Sides and roof are needed for the bay into which a child puts both hands to be looked at. Datum: underside of the torso's floor, middle of the chest's face; y inward, z up.

- The chest panel, 4 mm thick, has an opening 230 wide with its top at z = 185 and 32 mm corners. The bay continues it without a step.
- It stands on the torso's floor, z = 2, and ends at y = 156.
- Above the roof, as x, y: two 72 x 22 LED boards at ±42, 30, screws 31 either side; a camera with a 14 mm lens at 0, 66, its carrier's screws 23 either side; an M12 sensor at -45, 105; a 60 mm fan at 50, 120, M4 screws on a 50 mm square, drawing about 3 L/s.
- No child's finger may reach the fan.
- 600 a year, wiped with disinfectant. The maker's rolls bend no tighter than about 30 mm radius.

One strip of 1 mm DC01 makes both sides and the roof, with the two corners rolled to 32 mm inside. That matches the panel's opening, suits the rolls and leaves no sharp corner under the roof for a cloth to miss. The strip runs from behind the panel, y = 4, to 156.

All openings are cut in the flat. Under the fan I put seven slots, 4 mm wide, which keep a finger out. They open about 1,300 mm², so 3 L/s passes at some 2.3 m/s. Each LED board shines through a 46 x 10 mm window. The camera looks through a 15 mm hole, and the sensor has 12.3. Boards and carrier stand on pressed-in M3 standoffs in 4.2 mm holes, so their screws are driven from above and none of them shows in the bay.

CAD program (build123d, mm):

```python
"""Bay arch. Sides and roof of the hand bay."""

import math
from build123d import *

LIGHT = 1
STOUT = 2
CHASSIS_T = STOUT  # the torso's floor, on which the arch stands
HEAD_T = LINER_T = LIGHT
CLEAR = {2: 2.4, 3: 3.4, 4: 4.5, 5: 5.5, 6: 6.6, 8: 9}  # clearance holes, by screw
STANDOFF_D = 4.2


def square(u, v, centre=(0, 0)):
    """Four spots at +-u, +-v about a centre."""
    return [(centre[0] + i * u, centre[1] + j * v) for j in (-1, 1) for i in (-1, 1)]


def pair(u, v):
    """Two spots, left and right."""
    return [(-u, v), (u, v)]


def moved(spots, centre):
    return [(u + centre[0], v + centre[1]) for u, v in spots]


CHEST = 4
BAY_HALF, BAY_TOP, BAY_R, BAY_DEPTH = 115, 185, 32, 155
BAY_BACK = BAY_DEPTH + LINER_T
BAY_LAMPS, BAY_CAMERA, HAND_SENSOR, EXHAUST = pair(42, 30), (0, 66), (-45, 105), (50, 120)
LAMP_SCREWS = pair(31, 0)
LAMP_WINDOW = (46, 10)
BAY_CARRIER_SCREWS = pair(23, 0)
EXHAUST_FAN = (60, 50)
LENS_D = 14
SENSOR_D = 12


def front(y):
    """The plane that looks forward at y; its axes are x and z."""
    return Plane.XZ.offset(-y)


def level(z):
    return Plane.XY.offset(z)


def holes(plane, spots, d, reach=4):
    """Round holes through the wall that lies at the plane."""
    with BuildSketch(plane) as sketch:
        with Locations(*spots):
            Circle(d / 2)
    extrude(sketch.sketch, reach, both=True, mode=Mode.SUBTRACT)


def windows(plane, spots, width, height, radius=2, reach=4):
    """Windows with round corners through the wall that lies at the plane."""
    with BuildSketch(plane) as sketch:
        with Locations(*spots):
            RectangleRounded(width, height, radius)
    extrude(sketch.sketch, reach, both=True, mode=Mode.SUBTRACT)


def slots(plane, spots, length, width, turn=0, reach=4):
    """Slots with round ends through the wall that lies at the plane."""
    with BuildSketch(plane) as sketch:
        with Locations(*spots):
            SlotOverall(length, width, rotation=turn)
    extrude(sketch.sketch, reach, both=True, mode=Mode.SUBTRACT)


def grille(plane, centre, d, width=4, pitch=6.5):
    """Slots that fill a circle, too narrow for a finger."""
    rows = int((d / 2 - width) / pitch)
    for k in range(-rows, rows + 1):
        slots(plane, [(centre[0], centre[1] + k * pitch)], 2 * round(math.sqrt((d / 2) ** 2 - (k * pitch) ** 2)), width)


def outline(plane, corners, radii=()):
    """A polygon whose corners have the given radii (0: sharp)."""
    with BuildSketch() as sketch:
        with BuildLine():
            Polyline(*corners, close=True)
        make_face()
        for corner, radius in zip(corners, radii):
            if radius:
                fillet(sketch.vertices().sort_by_distance((*corner, 0))[0], radius)
    face = sketch.face()
    return plane * Sketch([face if face.normal_at().Z > 0 else -face])


def bent(plane, path, t, radii=None):
    """The section of a bent sheet. The path is one of its faces, with the metal on the left; radii are inside radii."""
    points = [Vector(p) for p in path]
    lefts = [Vector(a.Y - b.Y, b.X - a.X).normalized() for a, b in zip(points, points[1:])]
    mitres = [lefts[0], *((a + b) / (1 + a.dot(b)) for a, b in zip(lefts, lefts[1:])), lefts[-1]]
    other = [((p + m * t).X, (p + m * t).Y) for p, m in zip(points, mitres)]
    outside = [a.cross(b).Z > 0 for a, b in zip(lefts, lefts[1:])]
    radii = radii or [t] * len(outside)
    near = [0, *(r + t * out for r, out in zip(radii, outside)), 0]
    far = [0, *(r + t * (not out) for r, out in zip(radii, outside)), 0]
    return outline(plane, [*path, *other[::-1]], [*near, *far[::-1]])


def fan_holes(fan, centre=(0, 0)):
    return square(fan[1] / 2, fan[1] / 2, centre)


path = [(-BAY_HALF, CHASSIS_T), (-BAY_HALF, BAY_TOP), (BAY_HALF, BAY_TOP), (BAY_HALF, CHASSIS_T)]
roof = level(BAY_TOP)
with BuildPart() as bay:
    extrude(bent(front(BAY_BACK), path, LINER_T, [BAY_R] * 2), BAY_BACK - CHEST)
    windows(roof, BAY_LAMPS, *LAMP_WINDOW)
    holes(roof, [*(s for lamp in BAY_LAMPS for s in moved(LAMP_SCREWS, lamp)), *moved(BAY_CARRIER_SCREWS, BAY_CAMERA)], STANDOFF_D)
    holes(roof, [BAY_CAMERA], LENS_D + 1)
    holes(roof, [HAND_SENSOR], SENSOR_D + 0.3)
    holes(roof, fan_holes(EXHAUST_FAN, EXHAUST), CLEAR[4])
    grille(roof, EXHAUST, EXHAUST_FAN[0] - 6)

result = bay.part
```
